- Stationary half of an AC contactor's magnet. The coil has 2,400 turns on 230 V, 50 Hz.
- Datum: centre of the underside; z toward the armature, y along the core.
- The armature is 20 mm thick, with poles 8, 16 and 8 wide over 56 in y. It lands at z 22, at 0.4 m/s.
- Shut, it must hold against 26 N of springs without chatter, and drop off when the current stops.
- The bobbin stands from z 8.5 to beyond the poles. It is 39 long in y; its bore is at least 20.8 x 16.3.
- Two closed copper rings, 1.2 thick with openings of 20.8 x 4.6, go round the outer part of the outer poles, below the pole face.
- A 3 mm pin crosses the core at y 0, z 4 and floats it in rubber.
- 4,000 a year.

Alternating flux would heat solid steel, so the core is a stack of 0.5 mm electrical sheet, 20 thick, stamped as an E. A weld bead across all the sheets on each end face of the back, at y 28 and -28, z 4, holds the 40 of them together. Without the beads nothing would: the pin is loose in its hole, and the rings are 0.8 wider than the stack. No net flux passes between two beads on the outside, and both stay clear of bobbin and rings.

The peak flux is 325 V / (314 x 2,400) = 0.43 mWb. In the 16 x 20 tongue that is 1.35 T, which this steel carries. Legs and back are 8 mm, since each takes half. The windows are 12 wide and 14 deep and clear the bobbin.

Single-phase pull falls to zero twice a cycle. The copper rings delay part of the flux and hold the armature through those moments. Each lies in a slot 2 deep, which leaves 4.5 of the pole inside the ring. The slot widens from 1.3 to 1.7 at its floor, so the copper can be staked in and stays under the blows.

The tongue is ground 0.15 lower than the outer poles. That lasting gap weakens the remanent flux, and the armature lets go. The pin hole is 3.1.

CAD program (build123d, mm):

```python
"""Fixed core, drawn with its underside at z 4: every level is 4 higher than from the brief's datum."""

import math
from build123d import *

K_WALL = 2
CORE_T, CORE_L, CORE_BACK, CORE_LEG, CORE_TONGUE = 20, 56, 8, 8, 16
CORE_H = 22
PAD_T = 2
CORE_Z = K_WALL + PAD_T
RING_POLE = 4.5
RING_SUNK = 2
RESIDUAL_GAP = 0.15
RING_SLOT = (1.3, 1.7)
CARRIER_PIN = (3, 26)
CUT = Mode.SUBTRACT


def pads(z, wide, long, *centres, r=0):
    """Rectangles on the level z."""
    with BuildSketch(Plane.XY.offset(z)) as sketch:
        with Locations(*(centres or [(0, 0)])):
            RectangleRounded(wide, long, r) if r else Rectangle(wide, long)
    return sketch.sketch


def outline(plane, *corners):
    """A polygon that faces the way of its plane."""
    area = sum(a[0] * b[1] - a[1] * b[0] for a, b in zip(corners, corners[1:] + corners[:1]))
    with BuildSketch(plane) as sketch:
        Polygon(*(corners if area > 0 else corners[::-1]), align=None)
    return sketch.sketch


def mirrored(*half):
    """Points on the right, led by their images on the left."""
    return [(-x, y) for x, y in half[::-1]] + list(half)


RINGS = [Rot(0, 0, turn) * Pos(0, (CORE_L - RING_POLE) / 2, CORE_Z + CORE_H - RING_SUNK) for turn in (0, 180)]
CORE_PIN_Z = CORE_Z + CORE_BACK / 2
PIN_HOLE = CARRIER_PIN[0] + 0.1


def e_section(back, face):
    """An E whose back lies on one level and whose poles end on the other."""
    root, leg = back + math.copysign(CORE_BACK, face - back), CORE_L / 2 - CORE_LEG
    return outline(Plane.YZ, *mirrored((CORE_TONGUE / 2, face), (CORE_TONGUE / 2, root), (leg, root), (leg, face), (CORE_L / 2, face), (CORE_L / 2, back)))


def ring_slot():
    """The dovetail across a pole, drawn about the shading ring that lies on its floor."""
    mouth, floor = RING_SLOT[0] / 2, RING_SLOT[1] / 2
    with BuildPart() as slot:
        section = mirrored((floor, 0), (mouth, RING_SUNK), (mouth, 2 * RING_SUNK))
        extrude(outline(Plane.YZ, *[(y - mouth - RING_POLE / 2, z) for y, z in section]), amount=CORE_T / 2, both=True)
    return slot.part


with BuildPart() as core:
    extrude(e_section(CORE_Z, CORE_Z + CORE_H), amount=CORE_T / 2, both=True)  # 40 sheets, joined by a weld bead across each end of the back, level with the pin
    add([ring * ring_slot() for ring in RINGS], mode=CUT)
    with Locations((0, 0, CORE_PIN_Z)):
        Cylinder(PIN_HOLE / 2, CORE_T, rotation=(0, 90, 0), mode=CUT)
    extrude(pads(CORE_Z + CORE_H, CORE_T, CORE_TONGUE), amount=-RESIDUAL_GAP, mode=CUT)  # the short tongue keeps the armature from sticking

result = core.part
```
